- Carries winding torque from two hand keys to the mainspring of a clockwork toy, and the spring's torque on to a ratchet.
- Datum: middle of the frame, z = 0, along the shaft.
- Steel spring core at z = −6.25 to −0.5, acetal bush at −9.1 to −6.25, acetal ratchet ring at 0.1 to 9.1. Each has a square hole 2.46 mm across, with 0.38 mm corners, and must turn with the shaft.
- A loose steel washer lies between core and ring, at −0.4 to 0.1.
- A key grips each end, from 32.5 to 39.5 mm out.
- Torque: 0.15 N m from either key.
- The toy's feet sweep past 3.6 mm from the axis, between 23 and 27.5 mm out on both sides.
- Dry indoor use; the ends are in view.
- 50,000 a year.

Everything on this shaft has to turn with it, so I use drawn square wire, which needs no flats or keyways. It is C45 steel, 2.5 mm square with 0.4 mm corners. That is 0.04 mm over the holes, so the acetal bush and ratchet ring press on and stay.

The steel spring core can't be pressed on like them. There 0.04 mm is a squeeze of 1.6%, and these steels yield at about 0.3%, so the core would jam or scrape off the nickel on its way in. A thinner shaft would lose its grip on the bush and the ring, so I keep it at 2.5 mm and ask the core's designer to open that hole from 2.46 to 2.55 mm. The core then slides on with 0.05 mm of play. The square still turns it, and the bush and the washer keep it in place endways.

In torsion it bears 150 / (0.208 × 2.5³) = 46 MPa, which is little for this steel. Across the corners it measures 3.2 mm, and the feet pass 2 mm clear of it.

The length is 79 mm, so it fills both keys' grips to the end. Each end is pointed over 0.7 mm, down to 2.3 mm across. The tip then enters a 2.46 mm hole freely before the press begins. The wire is straightened, cut and pointed, then nickel plated because the ends show.

The part in build123d (millimetres):

```python
"""Key shaft. Square wire with a short point at each end."""

from build123d import *

SQUARE, SQUARE_R, SHAFT_L = 2.5, 0.4, 79


def half_section(*points):
    """A closed outline of (radius, z), to revolve about Z."""
    with BuildSketch(Plane.XZ) as outline:
        with BuildLine():
            Polyline(*points, close=True)
        make_face()
    return outline.sketch


SHAFT_POINT = [(SQUARE / 2 - 0.1, SHAFT_L / 2), (SQUARE / 2 + 0.4, SHAFT_L / 2 - 0.8)]

with BuildPart() as shaft:
    with BuildSketch():
        RectangleRounded(SQUARE, SQUARE, SQUARE_R)
    extrude(amount=SHAFT_L / 2, both=True)
    ends = [*SHAFT_POINT, *[(r, -z) for r, z in reversed(SHAFT_POINT)]]
    revolve(half_section((0, SHAFT_L / 2), *ends, (0, -SHAFT_L / 2)), Axis.Z, mode=Mode.INTERSECT)

result = shaft.part
```
